Three roof panels of a cargo drone meet round its rotor mast, and their inner edges need something to rest on. Three posts stand 285 mm from the mast axis, 120 degrees apart, with M8 threads in their level tops. The panels lie flat from 295 mm outward and turn down near 352 mm; each has three 5.5 mm holes at 315 mm radius, 50 degrees apart. Seen from above, each post stands 65 degrees anticlockwise of a panel's middle hole. A turning, tilting control ring rises through the middle and sweeps out to 226 mm. Rotor wash puts about 2 kN on the support, outdoors in rain. The panels must be unscrewed from above, as nobody can reach underneath. Twelve are needed a year.

A flat ring does the whole job, so I cut it by laser from 5 mm 5052 sheet and paint it.

The opening has a radius of 240 mm, 14 mm clear of the control ring's sweep. The outside stops at 335 mm, inside the line where the panels turn down. That leaves a band 95 mm wide, which carries the wash to the posts at under 0.7 kN each.

Nine M5 threads are tapped straight into the sheet at 315 mm radius. Five millimetres gives one diameter of thread, enough for panel screws, and no nut has to be held from below. Three 9 mm holes at 285 mm take the post screws. Their 13 mm heads end at 291.5 mm, just inside the panels' edges, so the panels lie flat.

The model, in FreeCAD:

```python
"""Mast collar."""

import FreeCAD as App
import Part
from FreeCAD import Vector

ROOF_SCREW_R = 315
COLLAR_T, COLLAR_R, COLLAR_HOLE_R = 5, 335, 240
COLLAR_POST_R = 285
PYLON_TURN = 65
CLEAR = {3: 3.4, 4: 4.5, 5: 5.5, 6: 6.6, 8: 9, 10: 11, 12: 13.5, 14: 15.5, 16: 17.5, 20: 22}


def spin(a):
    return App.Rotation(Vector(0, 0, 1), a)


def around(count, start, place):
    """One place, repeated evenly about z."""
    return [spin(start + 360 * k / count).multVec(place) for k in range(count)]


COLLAR_HOLES = [spin(a).multVec(Vector(ROOF_SCREW_R, 0, COLLAR_T)) for a in (-50, 0, 50)]


def hole(d, depth, place):
    """A plain hole, down from a place."""
    return Part.makeCylinder(d / 2, depth, place, Vector(0, 0, -1))


collar = Part.makeCylinder(COLLAR_R, COLLAR_T)
holes = [hole(2 * COLLAR_HOLE_R, COLLAR_T, Vector(0, 0, COLLAR_T))]
for place in around(3, PYLON_TURN, Vector(COLLAR_POST_R, 0, COLLAR_T)):
    holes.append(hole(CLEAR[8], COLLAR_T, place))
for at in COLLAR_HOLES:
    for place in around(3, 0, at):
        holes.append(hole(5, COLLAR_T, place))

result = collar.cut(holes)
Part.show(result)
```
